Design the side wall of a duct that leads molten solder from a pump to a wave nozzle at the bottom of a solder pot. Flat floor and roof plates lie 50 mm apart and will follow the wall's outline. Measured from the pump's upright axis, the impeller is 82 mm in diameter, and the nozzle's riser stands on the roof from 230 to 600 mm along the duct, 70 mm wide. A flat plate closes the duct at 600 mm. Behind the pump the pot's end is 60 mm from the axis, and a second duct runs alongside with its centre line 150 mm away. The solder, at up to 300 °C, dissolves stainless steel and presses outward with 8 kPa. 240 pieces a year.

One strip can do the work of a pump casing and two side walls. Bent to a U, it wraps the impeller and runs on as two straight legs of 600 mm, without a joint where the flow is fastest.

The outer radius is 53 mm. Inside, 51 mm leaves 10 mm round the 41 mm impeller, and behind the pump 7 mm remain to the pot's end for the edges of floor and roof. The channel is 102 x 50 mm, and 106 mm outside it covers the riser's 70 mm width. Between the two ducts 44 mm stay free.

Titanium grade 2 withstands the solder. At 2 mm, welded along both edges, the wall sees 0.008 x 50² / (2 x 2²) = 2.5 N/mm², so stiffness in handling and welding matters more than load.

The strip is laser-cut, about 1,363 x 50 mm, and rolled round its middle. No forming tool is needed for 240 a year.

The part in CadQuery (millimetres):

```python
"""Duct wall."""

import cadquery as cq

SHEET = 2
BEAM_YS = (-330, 300)
MID_Y = sum(BEAM_YS) / 2
POT_Y = 100
PUMP_Y = 300
DUCT_W = 106
DUCT_H = 50
RISER = (70, 370)
RISER_Y = MID_Y - POT_Y


def hairpin(radius, t, legs, z0, z1):
    """A strip rolled round the z axis, with straight legs toward +x; t = radius gives a solid plate."""

    def plate(r):
        return (
            cq.Workplane("XY", origin=(0, 0, z0))
            .moveTo(0, r)
            .threePointArc((-r, 0), (0, -r))
            .lineTo(legs, -r)
            .lineTo(legs, r)
            .close()
            .extrude(z1 - z0)
        )

    strip = plate(radius)
    if t < radius:
        strip = strip.cut(plate(radius - t))
    return strip


DUCT_LENGTH = PUMP_Y - RISER_Y + RISER[1] / 2

wall = hairpin(DUCT_W / 2, SHEET, DUCT_LENGTH, 0, DUCT_H)

result = wall
```
